The hammering core of a hydraulic breaker is a steel block 130 mm square that sits inside a welded steel case, and ten of these pads keep the two apart. The gap between block and case is 6 mm at every pad, but both are painted weldments or bar, so it varies. Shim washers, 25 mm inside and 44 mm outside, go under each pad, 1.5 mm nominal and 0 to 3 mm as picked, and 0.5 mm of play should remain.

The case's walls are 10 mm thick with a 24.4 mm hole at each pad's place. A collar welded round the case covers the four lowest holes; at two of them it stands only 0.2 mm off the wall. When the operator levers with the chisel, one pad can take 29 kN. Otherwise it lives with constant vibration, grease and concrete dust. Pads wear and get replaced, and nothing must work loose inside. We need 600 a year.

Steel on steel would fret and ring, so the pad is acetal, which slides dry and takes grease and grit. Its thickness is what the gap leaves: 6 mm less 1.5 mm of shims and 0.5 mm of play is 4 mm.

The head is 44 mm across, like the shims. With its 2 mm edge chamfer it bears on a 40 mm circle, so 29 kN makes 23 MPa. Underneath, on the shims' ring, it is about 28 MPa. Acetal carries that.

A 24 mm stem on its back drops through the shims into the hole in the wall and holds pad and shims sideways. Once the block is in, the pad has nowhere to go, so no screw or glue is needed. The stem is 9.5 mm long and ends 2 mm below the wall's outer face at nominal shims. Six of the ten can be seen there and pushed out from outside; the four behind the collar are hooked out from inside, with the block out.

A pad that needs no shims sets the stem's length. A stem of 10.5 mm would then stand 0.5 mm out of the wall, and at two places it would meet the collar 0.3 mm before the head is seated, so the stem would take load that is meant for the head. At 9.5 mm it ends 0.5 mm below the outer face without shims, and still reaches 6.5 mm into the wall with 3 mm of them.

Everything is round, so it is turned from rod in one go. No mould pays at 600 a year for so simple a shape.

The part in CadQuery (millimetres):

```python
"""Wear pad."""

import cadquery as cq

SHIM_PLAY = 0.5
LEAD = 1  # lead-in chamfers
CELL = 130
CASE_IN = 71
CASE_T = 10
WEAR_D = 44
WEAR_STEM = 24
WEAR_SHIM = 1.5  # under each pad, 0 to 3, picked when case and cell are painted
WEAR_SINK = 0.5  # without shims, the stem ends so far below the wall's outer face, clear of the collar


def wear_pad_profile():
    """Its shoulder lies on its shims, at z = 0."""
    stem, head, thick, end = WEAR_STEM / 2, WEAR_D / 2, CASE_IN - CELL / 2 - WEAR_SHIM - SHIM_PLAY, WEAR_SINK - CASE_T
    return [(0, end), (stem - LEAD, end), (stem, end + LEAD), (stem, 0), (head, 0), (head, thick - 2), (head - 2, thick), (0, thick)]


result = cq.Workplane("XZ").polyline(wear_pad_profile()).close().revolve(360, (0, 0), (0, 1))
```
